- Closes the gap between two turning links of a robot arm against gel and disinfectant, and covers screw heads that service must reach.
- Datum: the end face of the link that carries it.
- Seat: a cylinder of 117 mm diameter, 11.5 mm long from the end face, with a shoulder behind it. Flush screw heads lie in it at one of the two joints.
- Running face: flat and machined, 1 mm beyond the end face; usable out to 122 mm diameter.
- Motion: up to 180 degrees/s, ±170°.
- Outside, fitted: no more than 126 mm.
- It must stay put without glue, yet come off by hand.
- Gear grease may reach the inside.
- 120 a year, with little to spend on tooling.

The ring must grip, seal and come off by hand, so I let its own stretch and the shoulder behind it hold it. Moulded in NBR, which stands grease, it has a 114.5 mm bore for the 117 mm seat: about 2% stretch.

The body is 11.5 mm long, the full length of the seat, and covers the screws. It is 122 mm across as moulded. Fitted, it grows to about 124 mm and stands slightly proud of the link.

Sealing is left to a thin lip on the end. It is 1.3 mm long for a 1 mm gap, so it is squeezed by 0.3 mm. It thins from 1.2 to 0.4 mm and leans outward. After stretching, its tip runs 1.4 mm inside the face's edge.

That squeeze is 23% of the lip's length. In rubber of 4 MPa it presses with up to 250 N all round, and at a friction of 0.5 it drags with up to 7 N m. The stretch alone grips with only 0.6 N m. The shoulder takes the lip's thrust at nearly the same radius, so with all faces equally dry the ring only just stays put. The running face must therefore get a thin film of grease whenever the ring is fitted, and the seat and shoulder must be wiped dry. Whether the ring creeps round once disinfectant has washed that film away must be tested.

The section releases from a simple two-part mould. How long the lip lasts under disinfectant must be tested.

The part in CadQuery (millimetres):

```python
"""Seam ring 25. Stretched over a link's end, and over the radial screws of a roll joint; its lip wipes the next link."""

import cadquery as cq

SEAM_GAP, BAND = 1, 2.5  # running gap between two links; depth of the seam ring's seat below the link's outside
BAND_STRETCH, LIP_SQUEEZE = 0.021, 0.3  # of its diameter; its lip, on the face across the gap
LIP_ROOT, LIP_TIP = 1.2, (0.7, 1.1)  # out from the ring's bore, so that the stretched lip runs 1.4 inside the face's edge

flange_t = 11
d = 122
groove = d - 2 * BAND
edge = 0.6

top, lip, bore = flange_t + 0.5, -SEAM_GAP - LIP_SQUEEZE, round(groove * (1 - BAND_STRETCH), 1)
ring = (
    cq.Workplane("XZ")
    .polyline([
        (d / 2 - edge, top),
        (d / 2, top - edge),
        (d / 2, edge),
        (d / 2 - edge, 0),
        (bore / 2 + LIP_ROOT, 0),
        (bore / 2 + LIP_TIP[1], lip),
        (bore / 2 + LIP_TIP[0], lip),
        (bore / 2, 0),
        (bore / 2, top),
    ])
    .close()
    .revolve(360, (0, 0, 0), (0, 1, 0))
)

result = ring
```
